- Grips the carbide focusing tube of a waterjet head, so that it can be changed by hand on site.
- Datum: the flat lower end of the head. The tube, 7.14 mm across, comes straight out of it from a close ground guide.
- The guide alone must aim the tube. The grip may not push it sideways.
- A nut screws up round the tube. Inside is a cone that starts 13 mm across, 4 mm below the datum, and narrows by 3 mm on diameter in 7 mm of length. It runs on for 8.5 mm.
- Carbide chips under point loads.
- Wet abrasive spray. 150 a year.

I use a split cone that the nut closes on the tube. Its back is flat and merely rests on the head's end, so it floats sideways and settles round the tube where the guide has put it.

The outside is 13 mm across for 4 mm, then tapers to 10 mm over 7 mm to match the nut. The nut's cone is 1.5 mm longer, which leaves travel for tightening. The taper is 12° a side, steep enough to come loose when the nut is slackened.

One slit, 1 mm wide, runs the full length. The bore is 7.11 mm, slightly under the tube, so the collet springs on and stays there while the nut is fitted. It grips over 10.7 mm with no sharp step; the last 0.3 mm at the tip is chamfered.

Brass yields before carbide chips, and it does not rust to the tube. It is turned from bar and slit.

The model, in OpenSCAD:

```openscad
// Collet. Its back, at z = 0, floats on the head's lower end, so it grips the tube and leaves the aim to the guide. It is drawn upside down: +Z points down, away from the head.

$fn = 96;

eps = 0.01;

collet_d = 13;
collet_tip = 10;
collet_l = 11;
collet_cone = 7;
collet_slit = 1;
collet_bore = 7.11;  // it springs onto the tube

module span(x0, x1, y0, y1, z0, z1) {
    translate([x0, y0, z0]) cube([x1 - x0, y1 - y0, z1 - z0]);
}

difference() {
    // (radius, z) points of the turned piece
    rotate_extrude()
        polygon([
            [collet_bore / 2, 0],
            [collet_d / 2, 0],
            [collet_d / 2, collet_l - collet_cone],
            [collet_tip / 2, collet_l],
            [collet_bore / 2 + 0.3, collet_l],
            [collet_bore / 2, collet_l - 0.3]
        ]);
    span(0, collet_d, -collet_slit / 2, collet_slit / 2, -eps, collet_l + eps);
}
```
